- Function: carries a robot's shoulder drum above its turntable.
- Datum: the turntable's top, on the waist axis.
- The drum is 324 mm in diameter and 200 long. Its axis lies level and crosswise, 185 mm out and 320 mm up. Its left end is 50 mm to the left of the waist axis.
- Nothing may stand past the drum's left end, where the arm turns. An upright plate stands 140 mm to the right of that end.
- A cable collar of 78 mm diameter stands on the waist axis. The turntable's front edge is 330 mm out.
- Peak loads: 12.3 kN m fore and aft, and 7.8 kN m of twist about the vertical.
- Welded and painted; 150 a year.

Bending and twist together ask for a closed section, so this is rectangular tube in S355. Its width, 140 mm, fills the space between the drum's left end and the upright plate. Its depth is 260 mm, from 55 to 315 mm out. That leaves 16 mm to the cable collar and 15 mm to the table's edge for the welds.

With a 10 mm wall, bending gives 12.3 kN m / 492 cm³ = 25 MPa. Twist adds 7.8 kN m / (2 × 250 × 130 × 10 mm³) = 12 MPa of shear. The welds at the drum, only 8 mm deep, see about 30 and 15 MPa. Both are low enough for welds that see every cycle.

The tube is sawn, and its top is coped to the drum's 162 mm radius, so the drum lies in a saddle. A plain cope would leave no place for its weld. The left wall is flush with the drum's end, where a fillet would stand out, the right wall lies against the upright plate, where one would be in the way, and the drum leaves the front and back walls at 143°, too flat for a fillet. So the whole coped edge has a groove from outside, 8 mm deep into the 10 mm wall; the inner 2 mm rest on the drum. At the left and right the groove is a bevel, open 45° to the drum. At the front and back the cope's tips are cut off square, which opens it 49° and leaves no knife edge. The tube's round corners are bevelled too, and the groove is at least 7 mm deep there. The left and right welds are ground flush. A 6 mm vent sits 30 mm above the table, on the side towards the waist.

CAD program (build123d, mm):

```python
"""Column. The origin is on the drum's axis, midway across the tube, 20 mm to the right of the waist axis; x points down to the turntable, y outward, z to the right."""

import math
from build123d import *

SHOULDER_UP = 1258
VENT = 6
TABLE_THICK = 25
TABLE_AT = 915
TABLE_RECESS = 2
TABLE_UNDER = TABLE_AT - TABLE_RECESS
TABLE_TOP = TABLE_UNDER + TABLE_THICK
COLUMN = 260
COLUMN_WIDE = 140
COLUMN_WALL = 10
COLUMN_CORNER = 15
DRUM = 324
COLUMN_LONG = SHOULDER_UP - TABLE_TOP
COLUMN_VENT = (COLUMN_LONG - 30, -COLUMN / 2, 0)
COLUMN_GROOVE, GROOVE_BREAK = 8, 12.5  # the depth of the weld's groove at the drum; the bevel that keeps it deep at the tube's round corners


def rounded_off(points):
    """A half section from (r, z) points; a third number breaks that corner by so much."""
    out = []
    for before, point, after in zip(points[-1:] + points[:-1], points, points[1:] + points[:1]):
        here = Vector(point[:2])
        out += [here + (Vector(other[:2]) - here).normalized() * point[2] for other in (before, after)] if len(point) > 2 else [here]
    return [(p.X, p.Y) for p in out]


def half_section(*points):
    return Face(Wire.make_polygon([(r, 0, z) for r, z in rounded_off(list(points))]))


def facing(point, way):
    return Location(Plane(origin=point, z_dir=way))


def cut_at(places, *points):
    with Locations(*places):
        add(Solid.revolve(half_section(*points), 360, Axis.Z), mode=Mode.SUBTRACT)


def bored(places, d, depth):
    cut_at(places, (0, 0), (d / 2, 0), (d / 2, -depth), (0, -depth))


def hollow_section(wide, high, wall, corner, plane):
    with BuildSketch(plane) as section:
        RectangleRounded(wide, high, corner)
        RectangleRounded(wide - 2 * wall, high - 2 * wall, corner - wall, mode=Mode.SUBTRACT)
    return section.sketch


def tube_along_x(deep, wide, wall, corner, start, end):
    extrude(hollow_section(deep, wide, wall, corner, Plane.YZ.offset(start)), end - start)


def cope_tip(diameter, deep, land=1):
    """How far from a pipe's centre the tip of a tube that is coped to it lies; the tip keeps a square land, 1 mm wide if not given."""
    return math.sqrt(diameter ** 2 - (deep - 2 * land) ** 2) / 2


def column_outline():
    with BuildSketch() as outline:
        Polygon(*[(x, side * COLUMN / 2) for x, side in ((cope_tip(DRUM, COLUMN), -1), (COLUMN_LONG, -1), (COLUMN_LONG, 1), (cope_tip(DRUM, COLUMN), 1))], align=None)
        Circle(DRUM / 2, mode=Mode.SUBTRACT)
    return outline.sketch


with BuildPart() as column:
    tip, half = cope_tip(DRUM, COLUMN, COLUMN_GROOVE), COLUMN_WIDE / 2  # the square tips are the groove at the front and back
    tube_along_x(COLUMN, COLUMN_WIDE, COLUMN_WALL, COLUMN_CORNER, tip, COLUMN_LONG)
    extrude(column_outline(), COLUMN_WIDE, both=True, mode=Mode.INTERSECT)
    # The groove at the round corners, then at the left and right
    extrude(half_section((tip, -half, GROOVE_BREAK), (COLUMN_LONG, -half), (COLUMN_LONG, half), (tip, half, GROOVE_BREAK)), COLUMN, both=True, mode=Mode.INTERSECT)
    cut_at([facing((0, 0, way * half), (0, 0, way)) for way in (1, -1)],
           (0, 0), (DRUM / 2 + COLUMN_GROOVE, 0), (DRUM / 2 - 1, -COLUMN_GROOVE - 1), (0, -COLUMN_GROOVE - 1))
    bored([facing(COLUMN_VENT, (0, -1, 0))], VENT, COLUMN_WALL)

result = column.part
```
